On the side away from its drive, a robot's elbow turns on a ball bearing, and the arm's cables pass through the middle of it. This piece carries the bearing's inner ring on the fork.

Datum: the fork cheek's outer face, z = 0, with z outward.

- Cheek: 6 mm thick, hole Ø68, four M3 threads on Ø74, at 90°.
- Bearing 50 × 65 × 7, from z = −7 to −14. Its outer ring is fixed in the elbow, whose face is at z = −7.
- A reducer on the other side already fixes the elbow along its axis and centres it, so this side must not fight it.
- Cables: a bundle of up to 13 mm that turns through 220° in the opening. Outside, it runs 9 mm above the cheek.
- Radial load 400 N, in a sideways snag of the tool.
- Ten a year.

Every face is round about one axis, so the piece is turned from 6061 and only its four screw holes are drilled.

The reducer already locates the elbow, so this side is left free to follow. The spigot is 67.8 mm in the 68 mm hole and the screw holes are 3.4 mm: the trunnion centres itself on the bearing before the screws are tightened. The journal, Ø49.97, is a sliding fit, and its shoulder stops 0.5 mm short of the inner ring, so the ring can float.

A 3 mm wall at the journal leaves a 44 mm bore for the cables. At 400 N the bearing presses on it with only 400 / (50 × 7) = 1.1 MPa. The mouth flares to 54 mm, so the turning bundle meets no sharp edge. The flange is 3 mm thick and stays well under the cables.

CAD program (OpenSCAD, mm):

```openscad
// Elbow trunnion.

$fn = 180;

LEAD_IN = 0.5;
CLEAR_M3 = 3.4;

// 6810 bearing and its support
support_bore = 50;
support_width = 7;
flange = 80;
support_circle = 74;
support_pilot = 68;

TRUNNION_FLANGE_T = 3;
TRUNNION_WALL = 3;
// the trunnion centres itself on the bearing, whose inner ring can slide
TRUNNION_PLAY = 0.2;
BEARING_FLOAT = 0.5;
CHEEK_FLOOR = 51;
ELBOW_HALF = 44;

eps = 0.01;

// Revolves a profile of [diameter, z] about z.
module turn(profile) {
    rotate_extrude()
        polygon([for (p = profile) [p[0] / 2, p[1]]]);
}

module ring(count, circle, start = 0) {
    for (k = [0 : count - 1])
        rotate([0, 0, start + k * 360 / count])
            translate([circle / 2, 0, 0])
                children();
}

module drill(d, z0, z1) {
    translate([0, 0, z0 - eps])
        cylinder(d = d, h = z1 - z0 + 2 * eps);
}

// z = 0 under its flange.
module trunnion_blank() {
    step = CHEEK_FLOOR - ELBOW_HALF;
    pilot = support_pilot - TRUNNION_PLAY;
    journal = support_bore - 0.03;
    bore = support_bore - 2 * TRUNNION_WALL;
    end = -step - support_width;
    shoulder = BEARING_FLOAT - step;

    turn([
        [bore + 2, end],
        [journal - 1, end],
        [journal, end + LEAD_IN],
        [journal, shoulder],
        [support_bore + 4, shoulder],
        [support_bore + 4, 1.5 - step],
        [pilot - 1, 1.5 - step],
        [pilot, 2 - step],
        [pilot, 0],
        [flange, 0],
        [flange, TRUNNION_FLANGE_T],
        [bore + 10, TRUNNION_FLANGE_T],
        [bore, TRUNNION_FLANGE_T - 5],
        [bore, end + 1]
    ]);
}

difference() {
    trunnion_blank();
    ring(4, support_circle, 45)
        drill(CLEAR_M3, 0, TRUNNION_FLANGE_T);
}
```
